The front of a surgical microscope's arm carries a round membrane keypad. It needs a frame that protects its edge and gives it a flat bed.

- Keypad: Ø62, 1.5 mm thick, with keys standing 2.5 mm above its back. It is stuck down over its whole back.
- A 1 mm flat lead leaves the middle of that back and enters the arm through a Ø14 hole, concentric with the keypad.
- The frame sits on a flat painted aluminium face.
- A screw head, Ø7.6, lies 39 mm above the centre.
- Gloved fingers press the keys; the surface is wiped with disinfectant.
- 100 a year are needed.

Everything here is round and concentric, so it is a turned part, in aluminium 6061, tumbled and powder coated. A moulded ring would need a tool for 100 pieces a year.

The recess is turned to Ø62.4 and is 2 mm deep. The 1.5 mm membrane then lies 0.5 mm below the rim, so a cloth can't catch its edge, while the keys stand 0.5 mm above it and are found by touch. A Ø14 bore continues the arm's hole for the lead.

The recess's width allows for the coat: powder lies 0.06 to 0.1 mm thick on its wall, which leaves Ø62.2 to 62.28 for the Ø62 keypad. Turned to Ø62.2, the recess would keep only Ø62.0 to 62.08, which is too tight.

Outside, the ring is Ø70, which gives a rim 3.8 mm wide. The screw head allows a radius of 39 − 3.8 = 35.2 mm, so only 0.2 mm is left there, and the coat must stay thin. The part is 7 mm high with a 5 mm floor. Its flat back is glued on, and its outer edge has a 1 mm chamfer.

The model, in build123d:

```python
"""Panel bezel."""

import math
from build123d import *

PANEL_D = 62
PANEL_PLAY = 0.2  # on each side, as turned; the powder coat takes up to 0.1 of it
BEZEL_D = 70
BEZEL_T = 7


def outline(*points):
    """A face through corners (x, y); a third size rounds that corner or, if negative, chamfers it."""
    ends = []
    for before, point, after in zip(points[-1:] + points[:-1], points, points[1:] + points[:1]):
        p, size = Vector(point[:2]), point[2] if len(point) > 2 else 0
        a, b = (Vector(before[:2]) - p).normalized(), (Vector(after[:2]) - p).normalized()
        half = math.radians(a.get_angle(b)) / 2
        back = size / math.tan(half) if size > 0 else -size
        crown = p + (a + b).normalized() * (size / math.sin(half) - size) if size > 0 else None
        ends.append((p + a * back, crown, p + b * back))
    edges = []
    for (start, crown, end), following in zip(ends, ends[1:] + ends[:1]):
        if start != end:
            edges.append(Edge.make_line(start, end) if crown is None else Edge.make_three_point_arc(start, crown, end))
        if end != following[0]:
            edges.append(Edge.make_line(end, following[0]))
    face = Face(Wire(edges))
    return face if face.normal_at().Z > 0 else -face


def spun(*points, mode=Mode.ADD):
    """Revolves the profile (r, z) about the z axis."""
    revolve(Plane.XZ.location * outline(*points), Axis.Z, mode=mode)


with BuildPart() as bezel:
    spun((7, 0), (BEZEL_D / 2, 0), (BEZEL_D / 2, BEZEL_T, -1), (PANEL_D / 2 + PANEL_PLAY, BEZEL_T), (PANEL_D / 2 + PANEL_PLAY, BEZEL_T - 2), (7, BEZEL_T - 2))

result = bezel.part
```
